Please design the guide at the mouth of a telescopic laundry rail. It fits over the end of a fixed 12 mm tube (12.12 mm over its paint) and guides a 10 mm tube (10.12 mm painted) that slides out of it.

With the fixed tube's mouth as datum, a ring groove runs round that tube 6 mm back. It is 0.3 mm deep with a round floor of 1.2 mm radius. The guide should catch there at any angle, without tools. When the rail is pushed shut, the guide's end is the stop: it meets the far frame's socket 3 mm beyond the mouth.

Side load from the sliding tube is about 14 N in use, and 75 N if someone hangs 3 kg at one point. Laundry drags over the guide, so it must cover the sawn edge and not snag. Quantity: 1.1 million a year.

A painted tube will slide through this thousands of times, so I mould it in acetal, which runs dry with low friction.

It is 28 mm long: 25 mm goes over the fixed tube and a 3 mm lip closes over the sawn edge. The lip's bore is 10.4 mm, which leaves the painted tube 0.28 mm of play across. The outside tapers from 14.9 to 14.5 mm, and more steeply at both ends to let cloth ride over them. Over the lip's 3 mm it comes down to 12 mm; a 0.8 mm chamfer would leave a square step 1.4 mm above the sliding tube's paint. The lip's end still meets the socket, whose bore opens to 11.3 mm. At the guide's other end, the last 3 mm come down to 13.6 mm, because a square end would stand 1.4 mm above the fixed tube's paint. The mould parts where that taper starts. The bore has no lead-in there: one of 0.4 mm would open a 0.7 mm gap under the end and leave it almost no wall. The bore clears the painted tube by 0.3 mm all round without it. Steps of 0.9 mm at the lip and 0.7 mm at the other end remain, so wet laundry must be dragged both ways over a sample before the mould is cut. The wall round the fixed tube is about 1.1 mm, and thins to 0.4 mm at the open end.

Three ribs inside, each 30° wide, nip the paint near the tube's end. Each carries a round pip that drops 0.24 mm into the ring groove. Because the groove runs all round, the sleeve needs no lining up. The pips are round and low so that they can strip off the mould core without a slide.

CAD program (CadQuery, mm):

```python
"""Sleeve. Three ribs nip the outer rail's coat, and a round pip on each drops into the keeper bead.
z = 0 is the sleeve's open end; the mouth of the outer rail (the fixed tube) lies at z = 25, and the lip runs on to z = 28."""

from math import radians, sqrt, tan
import cadquery as cq

OUTER_D = 12
INNER_D = 10
RAIL_WALL = 0.3
KEEPER_DEEP, KEEPER_R, KEEPER_AT = 0.3, 1.5, 6  # a narrow bead near the outer rail's mouth, which the sleeve clicks into at any angle
DRAFT, EDGE = 0.5, 0.8
SLIP = 0.35
LEAD = 0.4
RAMP = 1.5
SLEEVE_D, SLEEVE_L = 14.5, 28
LIP_D, TAIL_D, TAIL_L = 12, 13.6, 3  # the outside tapers down to these at its two ends, for cloth to ride over; the mould parts at TAIL_L
LIP, LIP_BORE, RIB_ARC, PIP_PLAY = 3, INNER_D + 0.4, 30, 0.06  # the sleeve's lip guides the coated inner rail
TAPER = tan(radians(DRAFT))
OUTER_BORE = OUTER_D - 2 * RAIL_WALL


def rail_seat(rail_d, depth):
    """The bore that a coated rail slips into; a lead-in would leave the tapered end almost no wall."""
    bottom = (rail_d + SLIP) / 2
    guide = bottom + depth * TAPER
    return (
        cq.Workplane("XZ")
        .polyline([(0, 0), (guide, 0), (bottom, depth), (0, depth)])
        .close()
        .revolve(360, (0, 0, 0), (0, 1, 0))
    )


nose, lip, crest, depth = SLEEVE_D / 2, LIP_BORE / 2, OUTER_D / 2, SLEEVE_L - LIP
sleeve = (
    cq.Workplane("XZ")
    .polyline([(lip + LEAD, 0), (TAIL_D / 2, 0), (nose + (depth - TAIL_L) * TAPER, TAIL_L), (nose, depth), (LIP_D / 2, SLEEVE_L), (lip, SLEEVE_L)])
    .close()
    .revolve(360, (0, 0, 0), (0, 1, 0))
    .cut(rail_seat(OUTER_D, depth))
)

# the pip is a round, cut off inside the sleeve's wall
pip_r = KEEPER_R - RAIL_WALL - PIP_PLAY
pip_x, pip_z = OUTER_BORE / 2 - KEEPER_DEEP + KEEPER_R, depth - KEEPER_AT
half = sqrt(pip_r**2 - (crest + EDGE - pip_x) ** 2)
pip = (
    cq.Workplane("XZ")
    .moveTo(crest + EDGE, pip_z - half)
    .threePointArc((pip_x - pip_r, pip_z), (crest + EDGE, pip_z + half))
    .close()
    .revolve(RIB_ARC, (0, 0, 0), (0, 1, 0))
)
rib = (
    cq.Workplane("XZ")
    .polyline([(crest + EDGE, RAMP), (crest + EDGE, depth), (crest, depth), (crest + depth * TAPER, 2 * RAMP)])
    .close()
    .revolve(RIB_ARC, (0, 0, 0), (0, 1, 0))
    .union(pip)
)
for angle in (0, 120, 240):
    sleeve = sleeve.union(rib.rotate((0, 0, 0), (0, 0, 1), angle))

result = sleeve
```
